Two lift motors stand side by side on top of a moving head, with their ball screws hanging down. The part to design carries both. Take the front face of the head's upright plate and its centreline as datum.
- The plate is 10 mm thick. Its top edge has two M5 threads, at x = ±30 and 5 mm behind the front face.
- Motor axes: x = ±22, 29 mm in front of the face. Each motor is 42.3 mm square, with a 22 mm pilot 2 mm high and four M3 threads, 4.5 mm deep, on a 31 mm square.
- Each motor arrives with its screw and ball nut fitted. The nut's flange is 31 mm across.
- A lift that runs onto its stop loads its motor, up or down, with 450 x 2π x 0.9 / 12 = 212 N.
- The head steps and shakes all day.
- We need 300 a year.

The motors come with their nuts on, and a 31 mm flange will not pass through a 22 mm pilot hole. So each pilot sits in a notch 22.2 mm wide that is open at the front, and the whole unit slides in sideways. The notch ends in a half round about the motor's axis, which centres the pilot.

The shelf is an 88 x 59 mm plate, 8 mm thick, milled from 6061-T6. The motor screws enter from below in spot faces 4 mm deep. That leaves 4 mm of shelf, so an 8 mm screw reaches 4 mm into the motor's 4.5 mm thread.

The worst load is a motor pushed upward by 212 N, 34 mm in front of the M5 screws. The nearer screw takes 52 / 60 of it, or 184 N. Beside its hole, half the shelf sees 184 x 34 / (38.5 x 8² / 6) = 15 MPa. Prying on the shelf's rear edge, 5 mm behind, pulls that screw with 184 x 39 / 5 = 1,435 N, which M5 carries.

The model, in CadQuery:

```python
"""Motor shelf.

x = 0 is the head plate's centreline. y runs to the rear, with the plate's front face
at y = 219 (HEAD_Y). z = 0 is the shelf's underside, on the plate's top edge.
"""

import cadquery as cq

SIDES = (-1, 1)
CLEAR = {3: 3.4, 4: 4.5, 5: 5.5}
SPOT_FACE = {3: 6.5, 4: 7.5}
MOTOR_PILOT = 22
MOTOR_HOLES = [(s * 15.5, t * 15.5) for s in SIDES for t in SIDES]
HEAD_Y = 219
PLATE_T = 10
LIFT_X = 22
LIFT_Y = 190
SHELF_T, SHELF_SCREWS = 8, [(x, HEAD_Y + PLATE_T / 2) for x in (-30, 30)]


def around(centres, pattern):
    return [(a + u, b + v) for a, b in centres for u, v in pattern]


front, back = LIFT_Y - 20, HEAD_Y + PLATE_T
pilot = MOTOR_PILOT + 0.2
motor_screws = around([(s * LIFT_X, LIFT_Y) for s in SIDES], MOTOR_HOLES)

shelf = (
    cq.Workplane("XY")
    .pushPoints([(0, (front + back) / 2)])
    .rect(4 * LIFT_X, back - front)
    .extrude(SHELF_T)
    .edges("|Z")
    .fillet(2)
    .pushPoints([(s * LIFT_X, LIFT_Y / 2) for s in SIDES])
    .slot2D(LIFT_Y + pilot, pilot, 90)
    .cutBlind(SHELF_T)
)
for d, depth in ((CLEAR[3], SHELF_T), (SPOT_FACE[3], SHELF_T / 2)):
    shelf = shelf.pushPoints(motor_screws).circle(d / 2).cutBlind(depth)
shelf = shelf.pushPoints(SHELF_SCREWS).circle(CLEAR[5] / 2).cutBlind(SHELF_T)

result = shelf
```
